At the top of each breaker pole, one part ties the vacuum interrupter and two copper bars to a steel bracket. The breaker has three poles and must stay under 250 kg; 600 are built a year, so 1,800 parts.

Datum: the interrupter's axis, on the upper bar's top face; y back, z up, mm.

- Below: silvered bars, 72 wide, from y -32. Two M12 bolts come up through them at x ±17, y 97, and end in this part.
- An M16 bolt on the axis runs down through it into the interrupter.
- Above: a steel plate at z 32, clamped by the same bolt.
- Bracket sides: 102 apart, with 0.5 shims. M10 screws enter from both at y 53 and 102, z 20.
- Room: y -48 to 150.
- Loads: 4.3 kN sideways at the axis in a fault, 4.8 kN upward when closed.
- Live at 4.76 kV, indoors.

The bars carry the current, so this part is chosen for stiffness and weight. It fills about 0.4 litres; in aluminium that saves 0.4 × 6.2 = 2.5 kg against copper. It is milled from 6061-T6 bar and silver plated, so that no bare aluminium lies on the silvered copper.

It is a solid block, 32 mm high, which fills the space between bars and plate. The M16 bolt clamps the stack through a Ø17.5 hole. In front it is as wide as the bars, 72 mm; behind the axis it widens to 101 mm to meet the shimmed bracket.

The sideways force acts ahead of the side screws. The front ones see up to 4.3 × 102 / 49 = 9 kN, so the M10 threads are 21 mm deep, about twice their diameter, as suits aluminium.

The upright corners are rounded by 3 to 12 mm and the top edge by 2 mm, because the block is live.

CAD program (CadQuery, mm):

```python
"""Pole head."""

import cadquery as cq


def both(points):
    """Each point, left and right of the middle."""
    return [(s * p[0], *p[1:]) for p in points for s in SIDES]


SIDES = (-1, 1)
CLEAR = {3: 3.4, 4: 4.5, 5: 5.5, 6: 6.6, 8: 9, 10: 11, 12: 13.5, 16: 17.5}  # clearance holes, ISO 273 medium
PITCH = {3: 0.5, 4: 0.7, 5: 0.8, 6: 1, 8: 1.25, 10: 1.5, 12: 1.75, 14: 1, 16: 2}  # ISO 261 coarse, but M14 fine
TAP_ROOM = 2  # pitches of core hole under a blind thread
THIN_SHIM_T = 0.5
POLE_Y = 430
BRACKET_X = 56
BRACKET_T = 5
BRACKET_IN = BRACKET_X - BRACKET_T
ARM_Z = (770, 460)
BAR_W = 72
BAR_T = 6
BAR_GAP = 12
BAR_OUT = BAR_GAP / 2 + BAR_T
BLOCK_X, BLOCK_Y, BAR_BOLTS = BRACKET_IN - THIN_SHIM_T, (508, 545), both([(17, 527)])
HEAD_Y = 398
HEAD_H = 32
LIVE_R = 2
STRUT_THREAD = 21
STRUT_HIGH_SCREWS = [(483, 802), (532, 802)]


def tap(d, depth):
    """A blind thread, with the core hole and the drill's point under it."""
    core, floor = round(d - PITCH[d], 1) / 2, depth + TAP_ROOM * PITCH[d]
    section = [(0, 0), (d / 2, 0), (d / 2, depth), (core, depth), (core, floor), (0, floor + 0.6 * core)]
    return cq.Workplane("XZ").polyline(section).close().revolve(360, (0, 0), (0, 1))


def make_pole_head():
    """Holds the interrupter and the upper bars; its underside is z = 0, on the interrupter's axis."""
    half = [(BAR_W / 2, HEAD_Y - POLE_Y, 6), (BAR_W / 2, 6, 12), (BLOCK_X, 22, 6), (BLOCK_X, BLOCK_Y[1] - POLE_Y, 3)]
    corners = [(x, y) for x, y, _ in half] + [(-x, y) for x, y, _ in half[::-1]]
    head = cq.Workplane("XY").polyline(corners).close().extrude(HEAD_H)
    for _, y, r in half:
        head = head.edges("|Z").filter(lambda e: abs(e.Center().y - y) < 0.01).fillet(r)
    head = head.faces(">Z").edges().fillet(LIVE_R)

    head = head.cut(cq.Workplane("XY").circle(CLEAR[16] / 2).extrude(HEAD_H))
    bolts = [(x, y - POLE_Y) for x, y in BAR_BOLTS]
    head = head.cut(cq.Workplane("XY").pushPoints(bolts).circle(12 / 2).extrude(HEAD_H))

    for s in SIDES:
        thread = tap(10, STRUT_THREAD).rotate((0, 0, 0), (0, 1, 0), -s * 90)
        for y, z in STRUT_HIGH_SCREWS:
            head = head.cut(thread.translate((s * BLOCK_X, y - POLE_Y, z - ARM_Z[0] - BAR_OUT)))
    return head


result = make_pole_head()
```
